- Ties the two rear arm hinges of a drone together inside its plastic body, so that bending passes from one to the other.
- Datum: centreline, on the line through both hinge pins; y points aft.
- It lies on a bracket tongue at each side, 17.2 mm wide, from x 25 outward. Two M2.5 screws go up through each tongue at x ±29, y ±6, into posts of the body above.
- The posts' length can follow this part, up to 5 mm thick.
- Load: 9 N upward at x ±170, y 97.
- Room: side walls at x ±33.8; the tail wall at y 9.4; a circuit board ends at y -11; two posts 5.7 mm across stand at x ±20, y 7. The motors' wires pass close below, through a slot in each tongue.
- 3,000 a year, indoors in the body, -10 to 40 °C.

Between the screws the bending is constant: 9 N x (170 - 29) mm = 1,269 N mm. A flat bar carries that, and a flat bar needs no mould, so it is cut by laser from 4 mm 6061-T6 and its four holes are drilled in a jig. Its edges are then deburred, because the motors' wires pass about 0.3 mm below it.

Its middle is 8.1 mm wide, from y -4.5 to 3.6. The rear edge is set by the two posts, whose near sides are at about y 4.2. The section modulus is 8.1 x 4² / 6 = 21.6 mm³, so the stress is 59 MPa, about a quarter of the yield. The lift also acts 97 mm aft of the pins. With both rotors pulling alike this does not twist the middle: on each side 9 N x 97 mm = 873 N mm goes through the tongue and its screws into the body's posts.

The ends widen to 17.2 mm to cover the tongues and take the screws 12 mm apart. Less two 2.7 mm holes, 11.8 mm is left there, more than in the middle. They stop at x ±33.6, just inside the side walls.

The part in OpenSCAD (millimetres):

```openscad
/* Rear spar. It carries the rear rotors' bending moment from hinge to hinge. The body takes their lift, and the lift's moment about the line of the hinge pins.
Here that line is at y 55, and z 0 is the underside, which lies on the tongues. */

$fn = 96;
eps = 0.5;

SIDES = [1, -1];
HINGE_Y = 55;
TONGUE_X = 25;
TONGUE_HALF = 8.6;
TONGUE_SCREW_X = 29;
TONGUE_SCREW_Y = 6;
SPAR_T = 4;  // the bar that joins the rear hinges
SPAR_HALF = 33.6;
SPAR_NECK_Y = [50.5, 58.6];
SCREW_D = 2.7;
INNER_R = 1.5;  // corners beside the neck
OUTER_R = 1;    // corners at the spar's ends

module both_sides() {
    children();
    mirror([1, 0, 0]) children();
}

module spar_end() {
    hull()
        for (corner = [[TONGUE_X - 1 + INNER_R, INNER_R], [SPAR_HALF - OUTER_R, OUTER_R]], s = SIDES)
            translate([corner[0], HINGE_Y + s * (TONGUE_HALF - corner[1])])
                circle(r = corner[1]);
}

module spar_plan() {
    offset(r = -INNER_R) offset(delta = INNER_R) {
        both_sides() spar_end();
        translate([-TONGUE_X, SPAR_NECK_Y[0]])
            square([2 * TONGUE_X, SPAR_NECK_Y[1] - SPAR_NECK_Y[0]]);
    }
}

module spar_holes() {
    for (s = SIDES, t = SIDES)
        translate([s * TONGUE_SCREW_X, HINGE_Y + t * TONGUE_SCREW_Y, -eps])
            cylinder(d = SCREW_D, h = SPAR_T + 2 * eps);
}

difference() {
    linear_extrude(SPAR_T) spar_plan();
    spar_holes();
}
```
